- Backs a sponge cushion that pushes a figure's flank outward, so that it seems to breathe.
- Datum: the cushion's centre. The cushion is 220 mm long and 170 mm high, with corners of 40 mm radius. It is soft and needs support near its rim.
- Carried by one upright steel plate, 5 mm thick, whose straight edge reaches 87 mm above and below the datum. The plate stands 81 mm from the datum along the body, ahead of it on one flank and behind it on the other.
- Load: 100 N on the cushion, five times a minute during shows.
- Damp air inside a hide.
- 24 a year, one pattern for both flanks.

A sheet backing would work, but a bent rod supports the rim with far less steel. The loop measures 200 x 150 mm on its centre line, 10 mm inside the cushion's edge all round, and its 30 mm corners follow the cushion's. No steel reaches the flank.

The carrying plate crosses the top and bottom bars well off centre, so each bar works as a cantilever: 50 N × 81 mm = 4,050 N mm. In 8 mm rod that is 81 MPa. In 6 mm rod it would be 190 MPa at every breath, too close to the yield of mild steel for a load that keeps repeating.

The rod's ends meet halfway up one short side, 1 mm apart and clear of the welds to the plate. The loop is flat and symmetrical, so it fits either flank.

The part in FreeCAD (millimetres):

```python
"""Paddle loop."""

import math
import FreeCAD as App
import Part
from FreeCAD import Vector

PAD = (220, 170, 46)
PADDLE_ROD = 8
HOOP_GAP = 1
PADDLE_LOOP = (PAD[0] - 20, PAD[1] - 20, 30)


def rounded_path(points, radius):
    """Straights between the points, with a bend of that radius at each corner."""
    path, start = [], points[0]
    for before, corner, after in zip(points, points[1:], points[2:]):
        way_in, way_out = (corner - before).normalize(), (after - corner).normalize()
        half = way_in.getAngle(way_out) / 2
        setback = radius * math.tan(half)
        bend_start, bend_end = corner - way_in * setback, corner + way_out * setback
        middle = corner + (way_out - way_in).normalize() * (radius / math.cos(half) - radius)
        path += [Part.LineSegment(start, bend_start).toShape(), Part.Arc(bend_start, middle, bend_end).toShape()]
        start = bend_end
    return [*path, Part.LineSegment(start, points[-1]).toShape()]


def paddle_loop_path():
    x, y = PADDLE_LOOP[0] / 2, PADDLE_LOOP[1] / 2
    corners = [(x, HOOP_GAP / 2), (x, y), (-x, y), (-x, -y), (x, -y), (x, -HOOP_GAP / 2)]
    return rounded_path([Vector(px, py, 0) for px, py in corners], PADDLE_LOOP[2])


path = paddle_loop_path()
section = Part.makeCircle(PADDLE_ROD / 2, Vector(PADDLE_LOOP[0] / 2, HOOP_GAP / 2, 0), Vector(0, 1, 0))

result = Part.Wire(path).makePipeShell([Part.Wire([section])], True, False)
Part.show(result)
```
